A handheld gauge shows its readings on an LCD behind a sloping face of the housing. This part covers the display opening and keeps dust out. Sizes are from the opening's centre, in the plane of the slope.

- The opening is 42.5 x 13 mm, and all of it must stay readable.
- The part lies in a recess that follows its outline with at least 0.2 mm of clearance, and its outer face is flush with the slope.
- It needs a land at least 3.5 mm wide on the recess floor, all round the opening.
- The housing wall is 2.4 mm thick here; at least 1.3 mm must remain under the recess.
- The slope has room for 58 x 23.5 mm, less at the corners, where the housing is rounded.
- Steel dust and grit, wiped off by hand; 0 to 50 °C.
- 3,000 a year.

This is a flat, clear cover with a bonding land, so it is laser-cut from 1 mm acrylic sheet, hard-coated on one face. A flat part in these numbers needs no mould, and the sheet brings its own clear faces. Plain acrylic does not stay clear here, though: steel dust is several times harder, and each wipe by hand drags it across the face and scratches it. So the sheet is bought with a hard coat on one face, and that face goes outward. The outline is the same either way up, so the masking film stays on the coated face until the cover is bonded in, to show which it is. Sharp grit can still mark the coat, but far more slowly.

The thickness comes from the wall: 1.0 mm of sheet on 0.1 mm of adhesive film needs a recess 1.1 mm deep, and 2.4 − 1.1 leaves 1.3 mm under it, just the 1.3 mm required. The outer face then lies flush, with no raised edge to collect grit. In a recess of only 1.0 mm the film would lift it 0.1 mm above the slope, so the housing's designer is asked for the full 1.1 mm.

The outline is 56.8 x 22.3 mm over its bowed sides, which fits the slope. Beside the opening the land is about 7 mm wide. At the opening's corners, where it is narrowest, it is still over 3.5 mm, so the adhesive makes an unbroken frame against dust. The corners have a 3 mm radius, which leaves no sharp point to chip.

The model, in build123d, is the coated sheet alone. The coat is too thin to draw, so a comment marks its face; the adhesive film and the recess are not part of this piece:

```python
"""Window, cut from acrylic sheet with a hard coat on one face."""

from build123d import *

WINDOW_W, WINDOW_H, WINDOW_BULGE, WINDOW_R, WINDOW_T = 54, 19.5, 1.4, 3, 1


def window_outline(grow=0):
    x, y = WINDOW_W / 2 + grow, WINDOW_H / 2 + grow
    with BuildSketch(mode=Mode.PRIVATE) as outline:
        with BuildLine():
            for s in (-1, 1):
                ThreePointArc((-x, s * y), (0, s * (y + WINDOW_BULGE)), (x, s * y))
                ThreePointArc((s * x, -y), (s * (x + WINDOW_BULGE), 0), (s * x, y))
        make_face()
        fillet(outline.vertices(), WINDOW_R + grow)
    return outline.sketch


with BuildPart() as window:
    extrude(window_outline(), WINDOW_T, dir=(0, 0, 1))  # the hard-coated face is the upper one, and goes outward

result = window.part
```
